A track is tensioned by an M20 screw that pushes on the rear seat of its recoil spring. The seat has a hole where the screw would press, so something must bridge it.

Datum is the seat's rear face, 88 mm across. In its centre is a bore of 25.5 mm, 52 mm deep, its mouth chamfered by 1 mm. The head of a tie screw lies in it, its top 36 mm below the face, and comes 15 mm nearer when the spring recoils. The M20 screw arrives on the same axis. Its threaded plate stands 42 mm behind the face, and the part has to be dropped into that gap from above.

The push reaches 17.5 kN. The part must stay centred while the screw turns against it. Make 40 a year, two a machine.

A stepped plug does it, turned from C45 and zinc plated. Its disc is 44 mm across and 12 mm thick and lies on the seat round the bore, with about 930 mm² of contact: 19 MPa at full load.

A spigot of 25.4 mm enters the bore by 12 mm and keeps the plug central. The tie screw's head comes to within 21 mm of the face at full recoil, so 9 mm stays free. Over all the plug is 24 mm long and passes the 42 mm gap.

The M20 screw turns in a socket 20.5 mm wide and 6 mm deep, so it cannot wander off the axis. Under the socket 18 mm of solid steel remains, and the screw's end, chamfered to about 17 mm, presses on it with about 77 MPa, which C45 bears easily.

CAD program (CadQuery, mm):

```python
"""Seat plug. z = 0 is its face towards the screw, 12 mm behind the seat's rear face; z runs into the bore."""

import cadquery as cq

TIE_ROOM = (25.5, 52)
PLUG = (44, 12)
TENSION_SOCKET = 6

d, thick = PLUG
plug = (
    cq.Workplane("XY")
    .circle(d / 2)
    .extrude(thick)
    .faces(">Z")
    .workplane()
    .circle((TIE_ROOM[0] - 0.1) / 2)
    .extrude(12)
    .faces("<Z or >Z")
    .edges()
    .chamfer(1)
    .faces("<Z")
    .workplane()
    .hole(20.5, TENSION_SOCKET)
)

result = plug
```
